Each of the three fingers of a prosthetic gripper, set at 120°, starts with this link. From the root pin's axis, with x along the link and z outward, it turns on a 2.525 mm pin between hub lugs 4.7 mm apart; a 4.96 mm guide pin at (7.1, −3.6) steers it, and a 4.54 mm sleeve at (41.2, −2.4) carries the fingertip. It runs in slots 9.2 mm wide. A torsion spring round the sleeve, 12.6 mm across and 5 mm wide, rests one 15.5 mm leg in the link. The fingertip's web, 157° wide and 5.25 mm off the sleeve's axis, must swing 30° between stops. Shut, the links stand 18.4° from the hand's axis with their roots 7.4 mm off it, and may not touch. A knock puts 20 N on the fingertip, 92 mm from the root; 180 links a year.

A knock bends the link, so its layers must run lengthwise. It is printed in ABS on its side, and the three pivots are reamed in one jig to 2.57, 5.0 and 4.6 mm.

The link is 8.7 mm wide, which leaves 0.25 mm on each side in the slot. At the root it narrows to 4.2 mm to enter the hub. The shank is 7.4 mm high at its weakest place, 19 mm out: 20 N × 73 mm gives about 19.5 MPa there, with the rounded edges counted.

The root is cranked toward the palm to reach the guide pin, with 4.1 mm of radius round that hole. Its heel is cut to two planes at 120°, so that the three links nest with a gap when shut.

At the knuckle a pocket 13.1 mm across and 5.4 mm wide takes the spring and leaves cheeks of 1.65 mm; a channel holds the leg. The eye's rim is cut back over 187°. The web takes 157° of that, and the two shoulders stop it after 30°.

The part in CadQuery (millimetres):

```python
"""Proximal link."""

from math import copysign, cos, radians, sin
import cadquery as cq

SHUT = 18.4
TIP_REST = 30
PLAY = 0.25  # between printed pieces that move
LEAD_IN = 0.3
J1_R = 7.4
EYE = (41.2, -2.4)
LINK_W = 8.7
ROOT_R, ROOT_W, ROOT_L = 3, 4.2, 3.5
LINK_BACK, LINK_FRONT, EYE_R = [(22.2, 4), (7.7, 2.3)], [(17.2, -3.7), (28.2, -3.5)], 7.6
PIN_HOLE = 2.57
GUIDE_AT = (7.1, -3.6)
GUIDE_HOLE = 5
GUIDE_BOSS_R = 4.1
CHEEK_R, WEB = 5, (-75, 82)  # the fingertip's web, whose two shoulders end its travel
WIRE = 1.6
COIL_D = 11
COIL_PITCH = 1.65
COIL_ROOM = (13.1, 5.4)
LEGS = (15.5, 34)
LEG_ANGLES = (-35, 0)
SLEEVE_HOLE = 4.6


def polar(r, angle, at=(0, 0)):
    return at[0] + r * cos(radians(angle)), at[1] + r * sin(radians(angle))


WRAP = 720 + LEG_ANGLES[1] - TIP_REST - LEG_ANGLES[0]
COIL_RISE = COIL_PITCH * WRAP / 360


def sector(r, start, end, at=(0, 0)):
    """A fan that reaches past the radius r between two angles."""
    return [at, *(polar(1.5 * r, start + (end - start) * k / 4, at) for k in range(5))]


def span(size, middle=0):
    return middle - size / 2, middle + size / 2


def slab(points, y):
    """A side outline (x, z), extruded between two y."""
    return cq.Workplane("XZ", origin=(0, y[1], 0)).polyline(points).close().extrude(y[1] - y[0])


def bore(d, start, end, at=(0, 0), lead=0):
    """A hole along y through x, z, with a lead-in chamfer at its start."""
    mouth = [(d / 2 + lead, start), (d / 2, start + copysign(lead, end - start))] if lead else [(d / 2, start)]
    return (
        cq.Workplane("XY", origin=(at[0], 0, at[1]))
        .polyline([(0, start), *mouth, (d / 2, end), (0, end)])
        .close()
        .revolve(360, (0, 0, 0), (0, 1, 0))
    )


def coil_pocket(at, way, leg, y):
    """The spring's pocket, open against the way its leg runs, and the channel for that leg."""
    pocket = (
        cq.Workplane("XZ")
        .pushPoints([polar(-10, way, at)])
        .slot2D(20 + COIL_ROOM[0], COIL_ROOM[0], way)
        .extrude(COIL_ROOM[1] / 2, both=True)
    )
    out = way - copysign(90, cos(radians(way)))
    root = [polar(COIL_D / 2 - WIRE / 2 + t, out, at) for t in (-0.4, WIRE)]
    channel = slab(root + [polar(leg + 0.7, way, p) for p in root[::-1]], span(WIRE + 0.5, y))
    return pocket.union(channel)


heel = polar(GUIDE_BOSS_R, 290, GUIDE_AT)
side = (
    cq.Sketch()
    .polygon([heel, *LINK_FRONT, polar(EYE_R - 0.3, 235, EYE), polar(EYE_R - 0.3, 105, EYE), *LINK_BACK, heel])
    .vertices(cq.selectors.BoxSelector((LINK_BACK[-1][0] + 1, -20, -1), (EYE[0] - EYE_R, 20, 1)))
    .fillet(20)
)
link = (
    cq.Workplane("XZ")
    .placeSketch(side)
    .extrude(LINK_W / 2, both=True)
    .faces("|Y")
    .edges()
    .filter(lambda e: abs(e.tangentAt(0.5).x) > 0.7)
    .fillet(1.3)
)

eye = (
    cq.Workplane("XZ")
    .pushPoints([EYE])
    .circle(EYE_R)
    .extrude(LINK_W / 2, both=True)
    .cut(slab(sector(EYE_R, WEB[0] - TIP_REST, WEB[1], EYE), span(2 * LINK_W)))
)
cheek = cq.Workplane("XZ").pushPoints([EYE]).circle(CHEEK_R).extrude(LINK_W / 2, both=True)
link = link.union(eye.union(cheek))

# cranked root
under, over, boss = polar(ROOT_R, 235), polar(ROOT_R, 84), polar(GUIDE_BOSS_R, 235, GUIDE_AT)
root = (
    cq.Workplane("XZ")
    .moveTo(*over)
    .threePointArc((-ROOT_R, 0), under)
    .lineTo(*boss)
    .threePointArc(polar(GUIDE_BOSS_R, 255, GUIDE_AT), heel)
    .lineTo(*LINK_BACK[-1])
    .close()
    .extrude(LINK_W / 2, both=True)
)
link = link.union(root)

for side in (1, -1):
    beside = cq.Workplane("XY").box(ROOT_L + 5, LINK_W - ROOT_W / 2, 20)
    link = link.cut(beside.translate(((ROOT_L - 5) / 2, side * (LINK_W + ROOT_W / 2) / 2, 0)))
    # the three heels meet here when the hand is shut
    beyond = (
        cq.Workplane("XY")
        .box(100, 100, 50)
        .translate((0, 0, PLAY - 25))
        .rotate((0, 0, 0), (1, 0, 0), 30 * side)
        .translate((0, 0, -J1_R))
        .rotate((0, 0, 0), (0, 1, 0), SHUT)
    )
    link = link.cut(beyond)

link = (
    link.cut(coil_pocket(EYE, 180 + LEG_ANGLES[0], LEGS[0], COIL_RISE / 2))
    .cut(slab(sector(EYE_R, LEG_ANGLES[0] - 90, 0, EYE), span(COIL_ROOM[1])))  # the pocket runs out without a feather edge
    .cut(bore(PIN_HOLE, -ROOT_W / 2, ROOT_W, lead=LEAD_IN))
    .cut(bore(GUIDE_HOLE, LINK_W / 2, -LINK_W, GUIDE_AT))
    .cut(bore(SLEEVE_HOLE, LINK_W / 2, -LINK_W, EYE, LEAD_IN))
)

result = link
```
